In a robot's forearm drive, this shaft takes torque from a large wheel and passes it to the next stage at 3.5:1. Lengths count from the outer end of the rear bearing.

- Bearings 10 × 26 × 8 at 0 to 8 mm and at 79 to 87 mm.
- The driving wheel comes on from the rear: bore 16, 5 mm key, hub from 11 to 25 mm.
- The driven wheel has 63 teeth of module 1.25, lies at 28 to 42 mm, and its axis is 50.625 mm away.
- Torque: 9 N m at peak. Speed: about 1,000 rpm, both ways.
- Runs in grease, in a closed room.
- Our shop hobs teeth but can't grind them.
- We need 400 a year.

A ratio of 3.5 to 63 teeth means 18 teeth, with a root circle of only 19.4 mm. A separate pinion on a 16 mm shaft would have its keyway reach 10.3 mm from the centre, through the root at 9.7. So pinion and shaft are one piece.

I turn it from 16MnCr5, cut the keyseat, hob the teeth and case harden it. A pinion this small moves little in the quench, so its teeth can stay as hobbed. Only the journals and the wheel seat are ground.

The pinion is 19 mm long and overlaps its mate by 3 and 2 mm. Its rear face is the shoulder for the driving wheel, which is pressed onto 16.03 mm. Behind that seat the shaft drops to 14.5 mm, so the wheel slides past freely, and the step to the 10 mm journal locates the bearing. At peak the teeth carry 9 / 0.01125 = 800 N.

CAD program (CadQuery, mm):

```python
"""J4 first shaft, along z. The outer end of the rear bearing is at z = 6, so z is the brief's length plus 6."""

import math
import cadquery as cq

KEY_WIDTH, KEY_DEPTH = 5, 3  # DIN 6885: width, depth in shaft
TIGHT, SNUG, JOURNAL = 0.03, 0.02, 0.01  # interference of a pressed wheel, of a key in its seat, and of a bearing on its shaft


def polar(radius, angle):
    return radius * math.cos(math.radians(angle)), radius * math.sin(math.radians(angle))


J4_SHAFT_BEARING = (10, 26, 8)
GEARBOX_FLOOR = 14
GEARBOX_FACE = 85
CLOSE_MESH = 0.03  # of the module, off each tooth
MODULE, TEETH, PINION_START, PINION_END = 1.25, 18, 31, 50
WHEEL_SEAT, WHEEL_HUB, WHEEL_KEY = 16, 14, 10
SHAFT = 14.5
CHAMFER = 0.5


def turned_shaft():
    journal, width = (J4_SHAFT_BEARING[0] + JOURNAL) / 2, J4_SHAFT_BEARING[2]
    seat = (WHEEL_SEAT + TIGHT) / 2
    rear, front = GEARBOX_FLOOR - width, GEARBOX_FACE + width
    profile = [
        (0, rear),
        (journal - CHAMFER, rear),
        (journal, rear + CHAMFER),
        (journal, GEARBOX_FLOOR),
        (SHAFT / 2, GEARBOX_FLOOR),
        (SHAFT / 2, PINION_START - WHEEL_HUB - 1.5),
        (seat, PINION_START - WHEEL_HUB),
        (seat, PINION_START),
        (SHAFT / 2, PINION_START),
        (SHAFT / 2, GEARBOX_FACE),
        (journal, GEARBOX_FACE),
        (journal, front - CHAMFER),
        (journal - CHAMFER, front),
        (0, front),
    ]
    return cq.Workplane("XZ").polyline(profile).close().revolve(360, (0, 0), (0, 1))


def flank(module, teeth, backlash):
    """Radius and half the tooth's angle at the root, and at the start, middle and tip of its involute."""
    pitch, pressure = module * teeth / 2, math.radians(20)
    base, root, tip = pitch * math.cos(pressure), pitch - 1.25 * module, pitch + module
    start = math.hypot(base, max(pitch * math.sin(pressure) - module / math.sin(pressure), 0))

    def half(r):
        roll = math.acos(base / r)
        return math.degrees((math.pi / 2 - backlash) / teeth + math.tan(pressure) - pressure - math.tan(roll) + roll)

    return [(root, half(start) + math.degrees(0.15 * module / root)), *((r, half(r)) for r in (start, (start + tip) / 2, tip))]


def toothed_pinion():
    """Involute teeth, one of them on +x."""
    side = flank(MODULE, TEETH, CLOSE_MESH)
    root, root_angle = side[0]
    pitch_angle = 360 / TEETH
    outline = cq.Workplane("XY", origin=(0, 0, PINION_START)).moveTo(*polar(root, -root_angle))
    for k in range(TEETH):
        rise, fall = ([polar(r, k * pitch_angle + hand * a) for r, a in side] for hand in (-1, 1))
        following = polar(root, (k + 1) * pitch_angle - root_angle)
        outline = (
            outline.lineTo(*rise[1])
            .threePointArc(rise[2], rise[3])
            .lineTo(*fall[3])
            .threePointArc(fall[2], fall[1])
            .lineTo(*fall[0])
            .lineTo(*following)
        )
    return outline.close().extrude(PINION_END - PINION_START)


keyseat = (
    cq.Workplane("YZ", origin=(WHEEL_SEAT / 2 - KEY_DEPTH, 0, PINION_START - WHEEL_HUB / 2))
    .slot2D(WHEEL_KEY, KEY_WIDTH - SNUG, 90)  # P9
    .extrude(KEY_DEPTH + 0.5)
)

result = turned_shaft().union(toothed_pinion()).cut(keyseat)
```
